A robot's arm bolts to this cover, which turns with it, closes the output end of a sealed gear unit and carries one bearing of the fast input shaft. With heights from the unit's back face, the arm seats at 43.5 mm round a 60 h7 spigot; the cover rests at 38 mm on an iron gear ring of 84.99 mm outside, to be centred within 0.01 mm, and holds a 52 mm bearing from 37 to 44 mm, with a 0.3 mm shim and 0.05 mm of float, against 310 N outward, then a 47 x 4 mm seal round the 38 mm shaft. Sixteen M4 bolts (from 0°), four M3 cap screws with sunk heads (33.75°) and a 3 mm dowel (78.75°, up to 40 mm) share a 77 mm circle, and a 68 x 1.2 O-ring seals the lower face; 3,000 a year, at up to 70 °C.

Three diameters have to share one axis: the arm's spigot, the recess over the gear ring and the bearing seat. I forge the cover from C45, turn it, grind the recess and the bearing seat in one holding, and grind the spigot true to them. Steel also grows with the bearing as it warms, where aluminium would loosen a 52 mm seat by 0.03 mm over 50 K.

A skirt of 85 mm bore reaches 3 mm down over the gear ring, inside a 90 mm flange. The bearing seat ends at 44.35 mm, which is the bearing plus shim and float. Above it a rib of 45.5 mm bore parts bearing and seal. The thrust lands outside the seal's 47 mm bore, where 5.15 mm of steel backs it: 310 / (π × 52 × 5.15) = 0.4 MPa of shear.

The seal sits on the rib's other side, flush with the spigot's end at 49.5 mm, in a bore with a 20° lead-in. The M3 heads, 3 mm high, sink into 3.2 mm counterbores so that the arm lies flat.

CAD program (build123d, mm):

```python
"""Small cover."""

import math
from build123d import *

BREAK = 0.3  # edges, and the mouths of holes
LEAD = 0.5  # lead-in of pilots and seats
BEVEL = 1
M3_CLEAR = 3.4
M4_CLEAR = 4.5
CBORE_D, CBORE_DEPTH = 6, 3.2
SCREWS = 4  # set with thread locker
DOWEL_CLEAR = 3.1
DOWEL_ENTRY = 2  # into a cover; both ends lie in blind holes
GLAND_W = 1.6
GLAND_DEPTH = 0.9
SMALL_ORING = 68
FLANGE_D, FLANGE_Z, FLANGE_TOP = 90, 35, 43.5
SPIGOT_D, SPIGOT_TOP = 60, 49.5
OUTPUT_PCD, OUTPUT_BOLTS = 77, 16
OUTPUT_SCREW_ANGLE = 1.5 * 360 / OUTPUT_BOLTS
OUTPUT_DOWEL_ANGLE = 3.5 * 360 / OUTPUT_BOLTS
OUTPUT_BOLT_HOLES = (OUTPUT_PCD, OUTPUT_BOLTS, 0)
OUTPUT_SCREW_HOLES = (OUTPUT_PCD, SCREWS, OUTPUT_SCREW_ANGLE)
OUTPUT_DOWEL_HOLE = (OUTPUT_PCD, 1, OUTPUT_DOWEL_ANGLE)
SPLINE_D = 85
SPLINE_TOP = 38  # inside the small cover's skirt
SHAFT_SEAL_OD = 47
SHAFT_SEAL_W = 4
UPPER_SEAL_Z = SPIGOT_TOP - SHAFT_SEAL_W
RIB_D = 45.5  # the shoulder between bearing and seal
SEAL_LEAD_ANGLE, BORE_LEAD, TRACK_LEAD = 20, 1, 2  # a seal's lead-in: its angle, its length in a bore, and its length on a shaft, which this cover doesn't use
BEARING_OD = 52
BEARING_W = 7
UPPER_BEARING_Z = 37
UPPER_BEARING_TOP = UPPER_BEARING_Z + BEARING_W
SHIM_T = 0.3
END_FLOAT = 0.05
SHIM_SEAT_Z = UPPER_BEARING_TOP + SHIM_T + END_FLOAT


def half_section(*corners):
    """An outline to revolve about z. A corner is (diameter, height) or (diameter, height, chamfer)."""
    with BuildSketch(Plane.XZ) as section:
        Polygon(*[(d / 2, z) for d, z, *_ in corners], align=None)
        for d, z, *size in corners:
            if size:
                chamfer(section.vertices().sort_by_distance((d / 2, z, 0))[0], size[0])
    return section.sketch


def rim(part, d, z):
    """The round edge of that diameter at that height."""
    return part.edges().filter_by(GeomType.CIRCLE).filter_by(lambda edge: math.isclose(edge.radius, d / 2)).sort_by_distance((0, 0, z))[0]


def gland(bore, top):
    """The section of a face groove for an O-ring."""
    return half_section((bore, top), (bore, top - GLAND_DEPTH), (bore + 2 * GLAND_W, top - GLAND_DEPTH), (bore + 2 * GLAND_W, top))


def seal_lead(d, z, out, inside=True):
    """Corners of a seal's lead-in, from the face at z inward; out is 1 if that face looks up, else -1."""
    length = BORE_LEAD if inside else TRACK_LEAD
    flare = 2 * length * math.tan(math.radians(SEAL_LEAD_ANGLE))
    return [(d + flare if inside else d - flare, z), (d, z - out * length)]


def on_circle(circle, z, below=False):
    """Places on a bolt circle in the face at z; holes go down from it, or up if it is an underside."""
    pcd, count, start = circle
    return [Rot(0, 0, start + 360 * k / count) * Pos(pcd / 2, 0, z) * Rot(180 * below, 0, 0) for k in range(count)]


def drill_point(d):
    return d / 2 / math.tan(math.radians(70))


def blind_hole(d, depth, pitch=0, chamfered=True):
    """A hole with its drill point; a thread is drilled three pitches deeper at its core size."""
    core, floor = d - pitch, depth + 3 * pitch
    mouth = [(d + BREAK, 0), (d, -BREAK / 2)] if chamfered else [(d, 0)]
    step = [(d, -depth), (core, -depth)] if pitch else []
    with BuildPart() as hole:
        revolve(half_section((0, 0), *mouth, *step, (core, -floor), (0, -floor - drill_point(core))), Axis.Z)
    return hole.part


with BuildPart() as cover:
    revolve(half_section(
        (BEARING_OD, SPLINE_TOP, LEAD), (SPLINE_D, SPLINE_TOP), (SPLINE_D, FLANGE_Z, LEAD), (FLANGE_D, FLANGE_Z, LEAD),
        (FLANGE_D, FLANGE_TOP, LEAD), (SPIGOT_D, FLANGE_TOP), (SPIGOT_D, SPIGOT_TOP, BEVEL), *seal_lead(SHAFT_SEAL_OD, SPIGOT_TOP, 1),
        (SHAFT_SEAL_OD, UPPER_SEAL_Z), (RIB_D, UPPER_SEAL_Z), (RIB_D, SHIM_SEAT_Z), (BEARING_OD, SHIM_SEAT_Z)), Axis.Z)
    fillet(rim(cover, SPIGOT_D, FLANGE_TOP), BREAK)
    revolve(gland(SMALL_ORING, SPLINE_TOP + GLAND_DEPTH), Axis.Z, mode=Mode.SUBTRACT)
    with Locations(*on_circle(OUTPUT_BOLT_HOLES, FLANGE_TOP)):
        CounterSinkHole(M4_CLEAR / 2, M4_CLEAR / 2 + BREAK, FLANGE_TOP - SPLINE_TOP, 90)
    with Locations(*on_circle(OUTPUT_SCREW_HOLES, FLANGE_TOP)):
        CounterBoreHole(M3_CLEAR / 2, CBORE_D / 2, CBORE_DEPTH, FLANGE_TOP - SPLINE_TOP)
        CounterSinkHole(CBORE_D / 2, CBORE_D / 2 + BREAK, CBORE_DEPTH, 90)
    with Locations(*on_circle(OUTPUT_DOWEL_HOLE, SPLINE_TOP, below=True)):
        add(blind_hole(DOWEL_CLEAR, DOWEL_ENTRY + LEAD, chamfered=False), mode=Mode.SUBTRACT)

result = cover.part
```
